Two upright plates, 156 mm apart, hold the inner suspension pivots at each end of a rescue vehicle; design the plate, of which 400 are needed a year. From a datum midway between the lower pivots, M10 pivot screws pass at x = ±54, z = 0 and z = 144, a 50 × 25 mm box spine runs through with its centre at z = 26.5, a second one of that size has its underside at z = 159, and three leads up to 7 mm thick pass near x = 0 between z = 85 and 101. A bump pushes one upper pivot in with 1.9 kN and pulls the lower one out with about 3.3 kN per plate, and the pair must also pass 2.7 kN, hung on the upper spine 385 mm beyond the outer plate, down to the lower spine.

A flat plate with every interface in its outline suits laser cutting: the spines then locate the plate before welding. I use S355, 6 mm thick. The hung load makes the spines bend the plate out of its plane, and I estimate 300 MPa there, still to be tested. At the same bending moment, stress goes with the inverse square of thickness, so 4 mm would reach about 675 MPa against 355 yield.

The lower spine passes a closed window with 0.7 mm of play. The upper one drops into an open notch 13 mm deep, so it can be laid in from above. Cold-formed box tube may run 0.5 mm over size, so with 0.2 mm of play both openings could be 0.3 mm too tight. Both are therefore 50.7 mm wide and the window is 25.7 mm high, which leaves the largest tube 0.2 mm.

Ears reach 15 mm past the pivot centres, and the waist between them narrows to 100 mm. A 30 × 74 mm slot with rounded corners passes the leads and leaves 10.6 mm of steel above the lower spine. The pivot holes are 10.5 mm and are drilled in line through both plates after welding, because welding would pull finished holes out of line.

The model, in FreeCAD:

```python
"""Tower plate, lying flat: y here is the brief's height z, and the thickness runs along z. Origin between the lower pivots."""

import math

import FreeCAD as App
import Part
from FreeCAD import Vector

SIDES = (-1, 1)
CORNER_R = 4
PIVOT_X, LOW_Z, PIVOT_GAP = 54, 288, 144
FRAME_HOLE = 10.5
SPINE_W = 50
SPINE_H = 25
SPINE_PLAY = 0.7  # box tube may run 0.5 mm over size
SPINE_LOW = 314.5
SPINE_HIGH = 459.5
TOWER_W = 100
TOWER_EAR = 15
TOWER_TOP = 460
TOWER_SLOT = (30, 74)
TOWER_SLOT_Z = 375
TOWER_T = 6


def outline(points):
    """A closed outline; a third number rounds that corner."""
    corners = [Vector(p[0], p[1], 0) for p in points]
    arcs, starts, ends = [], [], []
    for i, p in enumerate(points):
        corner = corners[i]
        if p[2:] and p[2]:
            r = p[2]
            back = (corners[i - 1] - corner).normalize()
            ahead = (corners[(i + 1) % len(corners)] - corner).normalize()
            angle = back.getAngle(ahead) / 2
            inward = (back + ahead).normalize()
            start = corner + back * (r / math.tan(angle))
            end = corner + ahead * (r / math.tan(angle))
            middle = corner + inward * (r / math.sin(angle) - r)
            arcs.append(Part.Arc(start, middle, end).toShape())
        else:
            start = end = corner
            arcs.append(None)
        starts.append(start)
        ends.append(end)
    edges = []
    for i, arc in enumerate(arcs):
        if arc:
            edges.append(arc)
        edges.append(Part.LineSegment(ends[i], starts[(i + 1) % len(starts)]).toShape())
    return Part.Face(Part.Wire(edges))


def both(points):
    """The right half of an outline, and its mirror image."""
    return [*points, *[(-p[0], *p[1:]) for p in points[::-1] if p[0]]]


def rounded_rectangle(width, height, radius, y):
    """A rectangle with rounded corners, centred at height y."""
    return outline(both([(width / 2, y - height / 2, radius), (width / 2, y + height / 2, radius)]))


x, top, notch = PIVOT_X + TOWER_EAR, TOWER_TOP - LOW_Z, SPINE_HIGH - SPINE_H / 2 - LOW_Z
half = [(x, -TOWER_EAR, TOWER_EAR - 1), (x, 12, 8), (TOWER_W / 2, 28, 12), (TOWER_W / 2, PIVOT_GAP - 28, 12), (x, PIVOT_GAP - 12, 8),
        (x, PIVOT_GAP + 12, 12), (SPINE_W / 2 + 8, top, 4), ((SPINE_W + SPINE_PLAY) / 2, top), ((SPINE_W + SPINE_PLAY) / 2, notch, 2)]
thickness = Vector(0, 0, TOWER_T)
plate = outline(both(half)).extrude(thickness)
openings = [
    rounded_rectangle(*TOWER_SLOT, 12, TOWER_SLOT_Z - LOW_Z).extrude(thickness),
    rounded_rectangle(SPINE_W + SPINE_PLAY, SPINE_H + SPINE_PLAY, CORNER_R, SPINE_LOW - LOW_Z).extrude(thickness),
]
for s in SIDES:
    for z in (0, PIVOT_GAP):
        openings.append(Part.makeCylinder(FRAME_HOLE / 2, TOWER_T, Vector(s * PIVOT_X, z, 0)))

result = plate.cut(openings)
Part.show(result)
```
